On top of a servo motor's housing, this piece carries the power connector and shelters the leads that rise to it. Taking the flat housing top and the connector's axis as datum, the housing offers four M3 threads at ±12.3 mm along the motor and ±21.5 mm across, each in a bare spot face of 6.5 mm, 0.2 mm deep; a lead window with its grommet, reaching 17.3 mm to the rear and 11.8 mm to each side; and an earth lug near the middle. A 1.5 mm rubber gasket lies between, to be squeezed to about 1.15 mm. The connector has a 38 mm square flange, M2.5 screws on a 29.4 mm square, a 28.6 mm barrel, solder cups 10 mm behind the flange and a 30 × 1.5 mm O-ring. Four 2 mm leads need slack so that it can be lifted and soldered. Its flange may stand up to 38 mm above the housing. The joints must be IP65 and must earth the connector metal to metal; yearly need is 30,000.

Paint and rubber insulate, so the earth path must bypass both. Four pads, 6 mm across, stand 1.35 mm below the foot: 0.2 mm into the spot faces and 1.15 mm for the gasket. They are milled after painting, carry the current and also stop the gasket from being crushed further.

The top works the same way. It is milled bare, and the O-ring lies in a 1.2 mm deep recess that stays clear of the four screws, so the connector's flange bears on metal around it.

The body is die-cast in A380 with 2° of draft outside. The connector's flange stands 26.5 mm above the housing, which leaves room for the looped leads. The hollow is 35 mm long, just clearing the grommet, and widens to 35 mm across in the middle. Its corners stay solid for the M2.5 threads, since the roof is only 3.5 mm thick. Flutes in the sides let a driver reach the M3 screws on the 3 mm foot, and a ramp between each pair stiffens it.

The part in build123d (millimetres):

```python
"""Pedestal. x runs along the motor; z = 0 is the foot's underside, 1.15 above the housing top, on the connector's axis."""

from functools import cache
from math import radians, tan
from build123d import *

STOCK = 0.5
INNER_DRAFT = 3
PITCH = {2: 0.4, 2.5: 0.45, 3: 0.5, 4: 0.7, 6: 1}
CLEAR = {2: 2.2, 2.5: 2.9, 3: 3.4, 4: 4.5, 6: 6.6}
DRILL_POINT = 140
BODY = 129
GLAND_DEEP = 1.2
PEDESTAL_FOOT, PEDESTAL_FOOT_THICK, PEDESTAL_BODY, PEDESTAL_TOP, PEDESTAL_DRAFT = (44, 52.6), 3, (40.4, 43.6), 91, 2
PEDESTAL_SCREWS, PEDESTAL_EDGE, FLUTE_D, FLUTE_MOUTH, RAMP_LONG, RAMP_HIGH = (24.6, 43), 0.9, 6.6, 9.5, 9.5, 5.5
PEDESTAL_ROOF = 3.5
PEDESTAL_HOLE = 29.4
PEDESTAL_ROOM = (35, 26, 13, 35)
PAD_D = 6
SPOT_DEEP = 0.2
SHELL_RING_SEAT = 33.2
FOOT_GASKET_SET = 1.15
PEDESTAL_BASE = BODY / 2 + FOOT_GASKET_SET
PEDESTAL_HIGH, PAD_HIGH = PEDESTAL_TOP - PEDESTAL_BASE, FOOT_GASKET_SET + SPOT_DEEP
SHELL_HOLES = 29.4
SHELL_TAP = (2.5, 6, 8)


def corners_of(long, wide):
    return [(sx * long / 2, sy * wide / 2) for sx, sy in ((1, 1), (-1, 1), (-1, -1), (1, -1))]


def fourfold(quarter):
    """The outline that has this first quadrant, mirrored about both axes."""
    half = quarter + mirrored(quarter)
    return half + [(-x, -y, *rest) for x, y, *rest in half]


def inset(points, by):
    """The same anticlockwise outline, moved inward."""
    moved = []
    for before, (x, y, r), after in zip(points[-1:] + points, points, points[1:] + points[:1]):
        a, b = (Vector(x, y) - Vector(before[:2])).normalized(), (Vector(after[:2]) - Vector(x, y)).normalized()
        step = Vector(-a.Y - b.Y, a.X + b.X) * (by / (1 + a.dot(b)))
        moved.append((x + step.X, y + step.Y, r - by if a.cross(b).Z > 0 else r + by))
    return moved


def mirrored(points):
    return [(-x, *rest) for x, *rest in reversed(points)]


def lean(depth, draft):
    return depth * tan(radians(draft))


FOOT_SCREWS = corners_of(*PEDESTAL_SCREWS)
SHELL_SCREWS = corners_of(SHELL_HOLES, SHELL_HOLES)


def outline(points):
    """A sketch from corners (x, y) or (x, y, radius)."""
    if sum(a[0] * b[1] - b[0] * a[1] for a, b in zip(points, points[1:] + points[:1])) < 0:
        points = points[::-1]
    with BuildSketch() as sketch:
        Polygon(*[p[:2] for p in points], align=None)
        for radius in sorted({p[2] for p in points if p[2:] and p[2]}):
            spots = [Vector(p[:2]) for p in points if p[2:] == (radius,)]
            fillet([v for v in sketch.vertices() if any((Vector(v) - s).length < 1e-5 for s in spots)], radius)
    return sketch.sketch


def section(points):
    """A half section (r, z) to revolve about z."""
    return Plane.XZ * outline(points)


def drilled(d, depth):
    """A blind hole with its drill point, from z = 0 downward."""
    with BuildPart() as hole:
        revolve(section([(0, 0), (d / 2, 0), (d / 2, -depth), (0, -depth - d / 2 / tan(radians(DRILL_POINT / 2)))]), Axis.Z)
    return hole.part


def tapped(d, thread, depth):
    with BuildPart() as hole:
        add(drilled(d - PITCH[d], depth))
        Cylinder(d / 2, thread, align=HANGING)
    return hole.part


STANDING, HANGING = (Align.CENTER, Align.CENTER, Align.MIN), (Align.CENTER, Align.CENTER, Align.MAX)


def pedestal_room():
    """The hollow for the leads, with a bay between each pair of flutes, and the hole for the receptacle."""
    long, wide, bay, across = PEDESTAL_ROOM
    roof = PEDESTAL_HIGH - PEDESTAL_ROOF
    walls = fourfold([(long / 2, wide / 2, 3), (bay / 2 + 5, wide / 2, 2), (bay / 2, across / 2, 3)])
    with BuildPart() as room:
        loft([Plane.XY.offset(z) * outline(inset(walls, lean(z + STOCK, 2.2))) for z in (-STOCK, roof)], ruled=True)
        with Locations((0, 0, roof - 1)):
            Cone(PEDESTAL_HOLE / 2 + 0.3, PEDESTAL_HOLE / 2, PEDESTAL_ROOF + STOCK + 1, align=STANDING)
    return room.part


@cache
def pedestal_casting():
    (sx, sy), (half_long, half_wide), top = FOOT_SCREWS[0], (v / 2 for v in PEDESTAL_BODY), PEDESTAL_HIGH + STOCK
    with BuildPart() as pedestal:
        with BuildSketch(Plane.XY.offset(-STOCK)):
            RectangleRounded(*PEDESTAL_FOOT, 3)
        extrude(amount=PEDESTAL_FOOT_THICK + STOCK, taper=INNER_DRAFT)
        flute = [(sx + FLUTE_MOUTH / 2, half_wide, 1), (sx + FLUTE_D / 2 - 0.6, sy - FLUTE_D / 2, 2.5), (sx - FLUTE_D / 2 + 0.6, sy - FLUTE_D / 2, 2.5), (sx - FLUTE_MOUTH / 2, half_wide, 1)]
        rise = lean(top - PEDESTAL_FOOT_THICK, PEDESTAL_DRAFT)
        foot = [(half_long, half_wide, 1.8)] + flute
        head = [(half_long - rise, half_wide - rise, 1.2)] + [(x + k * rise / 2, y - rise, r) for (x, y, r), k in zip(flute, (0, 1, -1, -1))]
        loft([Plane.XY.offset(z) * outline(fourfold(q)) for z, q in ((PEDESTAL_FOOT_THICK, foot), (top, head))], ruled=True)
        fillet(pedestal.faces().sort_by(Axis.Z)[-1].edges(), PEDESTAL_EDGE)
        # A ramp between each pair of flutes stiffens the foot
        for side in (1, -1):
            loft([Pos(0, side * y, z) * outline(corners_of(w, d)) for y, z, w, d in ((half_wide + 1, PEDESTAL_FOOT_THICK, RAMP_LONG + 0.6, 5), (half_wide - 0.6, PEDESTAL_FOOT_THICK + RAMP_HIGH, RAMP_LONG, 1))], ruled=True)
        # Four pads stand on the housing, metal on metal, and set the gasket's squeeze
        with Locations([(x, y, -STOCK) for x, y in FOOT_SCREWS]):
            Cone(PAD_D / 2 + 0.3, PAD_D / 2 + STOCK, PAD_HIGH, align=HANGING)
        add(pedestal_room(), mode=Mode.SUBTRACT)
    return pedestal.part


with BuildPart() as pedestal:
    add(pedestal_casting())
    split(bisect_by=Plane.XY)
    split(bisect_by=Plane.XY.offset(PEDESTAL_HIGH), keep=Keep.BOTTOM)
    with Locations([(x, y, -PAD_HIGH) for x, y in FOOT_SCREWS]):
        Cylinder(PAD_D / 2, PAD_HIGH, align=STANDING)
        Cylinder(CLEAR[3] / 2, PAD_HIGH + PEDESTAL_FOOT_THICK, align=STANDING, mode=Mode.SUBTRACT)
    # The receptacle's O-ring lies sunk, so that its flange bears on the metal round it
    with Locations((0, 0, PEDESTAL_HIGH)):
        Cylinder(SHELL_RING_SEAT / 2, GLAND_DEEP, align=HANGING, mode=Mode.SUBTRACT)
    with Locations([(x, y, PEDESTAL_HIGH) for x, y in SHELL_SCREWS]):
        add(tapped(*SHELL_TAP), mode=Mode.SUBTRACT)

result = pedestal.part
```
